A quadcopter's tail needs a holder for its aerials that survives crashes. Datum: the aircraft's centre on its main deck, x to the tail, z up.

- It mounts, without screws, on two 5 mm posts at (27.5, ±11), under a plate at z = 35.
- It holds a satellite receiver, 18 x 18 x 6 mm, with open sky above; a panel socket for the video antenna (6.35 mm thread, 8 mm hexagon behind the panel, which must not turn); and a rod aerial 2.1 mm thick and 25 long, across the aircraft.
- In fast flight the nose drops about 25 degrees. Antenna and receiver should point straight up then.
- Propeller tips sweep circles of 88.9 mm radius about (99, ±99), at z = 22 to 24. At full thrust they lean about 2 mm nearer.
- Below, leads and ties reach z = 13, as far as x = 50. The video antenna's lead comes in from the front, between the posts; the other wires come in from below.
- 2,000 a year.

Gripping posts without screws and giving way in a crash both ask for an elastic piece. I mould it in TPU, which suits 2,000 a year, with 1 degree of draft on the sides, collars and webs. The mould opens along the posts, but the receiver's pocket is square to the roof and would catch by about 4 mm, so a loose, slanting core shapes it. This core leaves the mould with the piece and is pulled out afterwards, when the walls are free to spread and the beads that hold the receiver can slip off it. Side pins make the cross hole.

Two collars, 13 mm long, have a 4.7 mm bore and stretch over the 5 mm posts. Webs join them to the body. The roof slopes 24.5 degrees to the rear, so whatever is square to it stands upright in fast flight. The body is 26 mm wide and draws in to under 23 mm at the stern, away from the blades.

The receiver sits under a 16 mm window, against a ledge 1.2 mm thick. Two beads reach 0.6 mm under it, and it snaps past them from below. The antenna's hole is 6.5 mm, through a 2.4 mm wall; behind it an 8.2 mm channel keeps the hexagon from turning. A 2 mm cross hole grips the rod aerial. The underside is cored out for the wires.

The model, in FreeCAD:

```python
"""Tail block. Its roof is z = 0. Two collars sit on the rear posts.

The origin is the middle of the antenna's hole, at x = 44, z = 33.3 from the main deck's centre; z tips 24.5 degrees to the tail.
The Z_ heights count from the floor, 14 below the deck.
"""

import math
import FreeCAD as App
import Part
from FreeCAD import Vector

ARM_T = 5
CENTRE_T = 2.5
REAR_POST = (27.5, 11)
POST_L = 35
PAD = (70, 22, 3)
STRAP_T = 1
Z_CLAMP = STRAP_T + PAD[2]
Z_ARM = Z_CLAMP + CENTRE_T
Z_MAIN = Z_ARM + ARM_T
Z_DECK = Z_MAIN + CENTRE_T
Z_TOP = Z_DECK + POST_L
ROOF_AT, ROOF_SLOPE = (44, Z_TOP - 1.7), 24.5
TAIL_FLANK = [(31.5, 11.4), (16, 13), (-11, 13)]  # half its plan at the crease: the stern draws in, away from the blades
TAIL_CREASE, TAIL_FACET, TAIL_R, TAIL_BLEND = 4, 27, 3, 1  # depth of the crease, slant of the facets above it, corners, the roof's edge
TAIL_KEEL = [(33, -10.5), (15, -15), (8, -7.5), (1.5, -7.5), (-6.9, -13), (-11.9, -3)]
COLLAR_D, COLLAR_L, COLLAR_BORE = 8.4, 13, 4.7
WEB_END, WEB_T, WEB_H, TAIL_DRAFT = (34, 9.5), 4.4, 10, 1
GPS_X, GPS_W, GPS_H, GPS_WINDOW, GPS_LEDGE = 19.3, 18, 6, 16, 1.2
BEAD, BEAD_L, BEAD_RAMP = 0.6, 10, 1.5  # how far each reaches under the receiver
SMA_HOLE = 6.5
SMA_AF = 8
SMA_WALL = 2.4
TAIL_ROOMS = [  # from, to, width, depth of the ceiling: a channel that keys the socket's hexagon, coring, a way for the leads
    (-14, 5.2, SMA_AF + 0.2, SMA_WALL), (-5, 6, 18, 4.6), (0, 13, 12, GPS_LEDGE + GPS_H + 0.3)]
WHISKER_AT, WHISKER_D = (15.5, -11.5), 2  # seats for the rod aerial
ROOF = App.Placement(Vector(ROOF_AT[0], 0, ROOF_AT[1]), App.Rotation(Vector(0, 1, 0), ROOF_SLOPE))
UNDER_TOP_PLATE = ROOF.inverse() * App.Placement(Vector(0, 0, Z_TOP), App.Rotation())  # square to the posts, as the tail block sees it
POSTS = [(REAR_POST[0], side * REAR_POST[1]) for side in (-1, 1)]


def outline(rounds, z):
    """A wire at height z, anticlockwise, of arcs (x, y, r) and the tangents between them."""
    angles = []
    for (x0, y0, r0), (x1, y1, r1) in zip(rounds, rounds[1:] + rounds[:1]):
        angles.append(math.atan2(y1 - y0, x1 - x0) - math.acos((r0 - r1) / math.hypot(x1 - x0, y1 - y0)))

    def point(k, angle):
        x, y, r = rounds[k]
        return Vector(x + r * math.cos(angle), y + r * math.sin(angle), z)

    edges = []
    for k in range(len(rounds)):
        before, after = angles[k - 1], angles[k]
        middle = before + (after - before) % (2 * math.pi) / 2
        end = point(k, after)
        edges.append(Part.Arc(point(k, before), point(k, middle), end).toShape())
        edges.append(Part.LineSegment(end, point((k + 1) % len(rounds), after)).toShape())
    return Part.Wire(edges)


def corner_rounds(points, radii):
    """The arcs (x, y, r) that round the corners of a convex polygon."""
    rounds = []
    for k, r in enumerate(radii):
        corner = Vector(*points[k])
        a = (Vector(*points[k - 1]) - corner).normalize()
        b = (Vector(*points[(k + 1) % len(points)]) - corner).normalize()
        centre = corner + (a + b).normalize() * (r / math.sin(a.getAngle(b) / 2))
        rounds.append((centre.x, centre.y, r))
    return rounds


def tapered(rounds, z, height, taper):
    """A solid from the outline at z that draws in over its height; a negative height goes down."""
    inset = abs(height) * math.tan(math.radians(taper))
    far = [(x, y, r - inset) for x, y, r in rounds]
    return Part.makeLoft([outline(rounds, z), outline(far, z + height)], True, True)


def rounded_rectangle(start, end, width, r, z):
    """A face from start to end in x, centred on y = 0."""
    w = width / 2
    points = [(end, -w), (end, w), (start, w), (start, -w)]
    return Part.Face(outline(corner_rounds(points, [r] * 4), z))


def tail_rooms():
    """The satellite receiver's pocket and window, and the room for the antenna socket and the leads, which is cored along the posts."""
    w, floor, deep = GPS_W / 2, -GPS_LEDGE - GPS_H, 16
    window = rounded_rectangle(GPS_X - GPS_WINDOW / 2, GPS_X + GPS_WINDOW / 2, GPS_WINDOW, 1.5, 0).extrude(Vector(0, 0, -SMA_WALL))
    socket = Part.makeCylinder(SMA_HOLE / 2, SMA_WALL, Vector(0, 0, -SMA_WALL))
    pocket = Part.makeBox(GPS_W, GPS_W, deep, Vector(GPS_X - w, -w, -GPS_LEDGE - deep))
    for side in (-1, 1):
        section = [(w, floor), (w - BEAD, floor - 0.2), (w - BEAD, floor - 0.6), (w, floor - 0.6 - BEAD_RAMP), (w, floor)]
        bead = Part.Face(Part.makePolygon([Vector(GPS_X - BEAD_L / 2, side * y, z) for y, z in section]))
        pocket = pocket.cut(bead.extrude(Vector(BEAD_L, 0, 0)))
    along_posts = UNDER_TOP_PLATE.Rotation.multVec(Vector(0, 0, -deep))
    rooms = [rounded_rectangle(start, end, width, 1, -ceiling).extrude(along_posts) for start, end, width, ceiling in TAIL_ROOMS]
    return pocket.multiFuse([window, socket] + rooms).removeSplitter()


plan = corner_rounds(TAIL_FLANK + [(x, -y) for x, y in reversed(TAIL_FLANK)],
                     [TAIL_R, 10 * TAIL_R, TAIL_R, TAIL_R, 10 * TAIL_R, TAIL_R])
block = tapered(plan, -TAIL_CREASE, TAIL_CREASE, TAIL_FACET)
block = block.makeFillet(TAIL_BLEND, [e for e in block.Edges if e.CenterOfMass.z > -0.01])
block = block.fuse(tapered(plan, -TAIL_CREASE, -12, TAIL_DRAFT)).removeSplitter()

keel_points = TAIL_KEEL + [(TAIL_KEEL[-1][0], -20), (TAIL_KEEL[0][0], -20), TAIL_KEEL[0]]
keel = Part.Face(Part.makePolygon([Vector(x, -20, z) for x, z in keel_points])).extrude(Vector(0, 40, 0))
keel = keel.makeFillet(TAIL_R, [e for e in keel.Edges
                                if any((e.CenterOfMass - Vector(x, 0, z)).Length < 0.01 for x, z in TAIL_KEEL[1:-1])])
block = block.cut(keel)

posts_matrix = UNDER_TOP_PLATE.toMatrix()
mounts, bores = [], []
for x, y in POSTS:
    web = tapered([(x, y, WEB_T / 2), (WEB_END[0], math.copysign(WEB_END[1], y), WEB_T / 2)], 0, -WEB_H, TAIL_DRAFT)
    foot = Vector(x, y, -COLLAR_L)
    collar = Part.makeCone(COLLAR_D / 2 - COLLAR_L * math.tan(math.radians(TAIL_DRAFT)), COLLAR_D / 2, COLLAR_L, foot)
    bore = Part.makeCylinder(COLLAR_BORE / 2, COLLAR_L, foot)
    mounts += [web.transformed(posts_matrix), collar.transformed(posts_matrix)]
    bores.append(bore.transformed(posts_matrix))
for mount in mounts:
    block = block.fuse(mount)
block = block.removeSplitter()
for bore in bores:
    block = block.cut(bore)

block = block.cut(tail_rooms())
whisker = Part.makeCylinder(WHISKER_D / 2, 40, Vector(WHISKER_AT[0], -20, WHISKER_AT[1]), Vector(0, 1, 0))
block = block.cut(whisker)

result = block.removeSplitter()
Part.show(result)
```
